A drone's control antenna is a T-shaped dipole, 140 mm long, that must be held at the side of the frame, clear of metal. 300 holders a year are needed.

- The holder mounts on a hexagon standoff, 5.5 mm across flats, that fills the 25 mm between two plates. Datum: standoff axis on the lower plate, -y outward, x forward.
- The lower plate ends at y = -6. A light strip on its edge reaches y = -7.6 and stands 2 mm above the plate.
- The antenna's hub is 4 mm across and 13 mm long. A 2.6 mm stem, 7 mm long, leaves it at right angles and carries the lead.
- The floor is 48 mm below the datum. The ground antennas are upright, so the dipole should stand as steeply as the floor allows.
- The antenna weighs 3 g, and is fitted after both plates are closed.

The load is tiny, so the holder is a printed clip without screws. PETG springs enough, and doesn't screen the antenna.

A sleeve with 1.5 mm walls and a 1 mm slit grips the hexagon with 0.08 mm of interference. It is 24.7 mm tall, so the plates let it slide by only 0.3 mm. The full 25 mm would leave no play: a print 0.2 mm too tall would hold the upper plate off the standoff. A cone at its foot leads it onto the standoff.

A boss 9 mm wide reaches outward and holds the antenna's axis at y = -11, so its hub stays 1.4 mm outside the light strip. A notch 2.4 mm high lets the boss bridge the strip. The axis is 7 mm above the plate, 55 mm above the floor. At 48° the lower leg drops 70 × sin 48° = 52 mm, so it just clears.

Hub and stem lie in grooves with 0.1 mm a side for glue. The grooves are open outward, so the antenna goes in last, from the side.

The model, in build123d:

```python
"""Dipole holder."""

import math
from build123d import *

post_h = 25
main_t = 3
corner_y = 71
standoff_af = 5.5
arm_root = (31, 77)
strip_t = 1.6
strip_w = 5
sleeve_wall, sleeve_grip, sleeve_slit, sleeve_boss_d, sleeve_boss_z = 1.5, 0.08, 1, 9, 7
sleeve_play = 0.3  # keeps a tall print clear of the upper plate
dipole_out = 11
dipole_lean = 48
dipole_hub_d = 4
dipole_hub_l = 13
dipole_stem = (2.6, 7)
glue_gap = 0.1


def polar(r, angle):
    return r * math.cos(math.radians(angle)), r * math.sin(math.radians(angle))


def post_sleeve(reach):
    """A slit clip that springs onto a standoff's hexagon and fills the height between the plates but for its play, with an arched boss toward -y."""
    bore = (standoff_af - sleeve_grip) / 2
    with BuildPart() as sleeve:
        with BuildSketch():
            RegularPolygon(bore + sleeve_wall, 6, major_radius=False)
        extrude(amount=post_h - sleeve_play)
        with BuildSketch(Plane.XZ):
            Rectangle(sleeve_boss_d, sleeve_boss_z, align=(Align.CENTER, Align.MIN))
            with Locations((0, sleeve_boss_z)):
                Circle(sleeve_boss_d / 2)
        extrude(amount=reach)
        with BuildSketch():
            RegularPolygon(bore, 6, major_radius=False)
            Rectangle(sleeve_slit, standoff_af, align=(Align.CENTER, Align.MIN))
        extrude(amount=post_h, mode=Mode.SUBTRACT)
        Cone(0.6 * standoff_af, 0.45 * standoff_af, 1.5, align=(Align.CENTER, Align.CENTER, Align.MIN), mode=Mode.SUBTRACT)  # lead-in
    return sleeve.part


dipole_seat = Plane((0, -dipole_out, sleeve_boss_z), x_dir=(-polar(1, dipole_lean)[1], 0, polar(1, dipole_lean)[0]), z_dir=(polar(1, dipole_lean)[0], 0, polar(1, dipole_lean)[1]))

with BuildPart() as holder:  # an open cradle for the T's hub and stem
    add(post_sleeve(dipole_out + dipole_hub_d / 2))
    for way, width, both in ((dipole_seat.z_dir, dipole_hub_d, True), (dipole_seat.x_dir, dipole_stem[0], False)):
        with BuildSketch(Plane(dipole_seat.origin, x_dir=(0, -1, 0), z_dir=way)):
            SlotCenterPoint((dipole_hub_d, 0), (0, 0), width + 2 * glue_gap)
        extrude(amount=dipole_hub_l, both=both, mode=Mode.SUBTRACT)
    with Locations((0, corner_y - arm_root[1] - strip_t / 2)):  # it bridges the light strip
        Box(sleeve_boss_d, strip_t + 1, strip_w - main_t + 0.4, align=(Align.CENTER, Align.CENTER, Align.MIN), mode=Mode.SUBTRACT)

result = holder.part
```
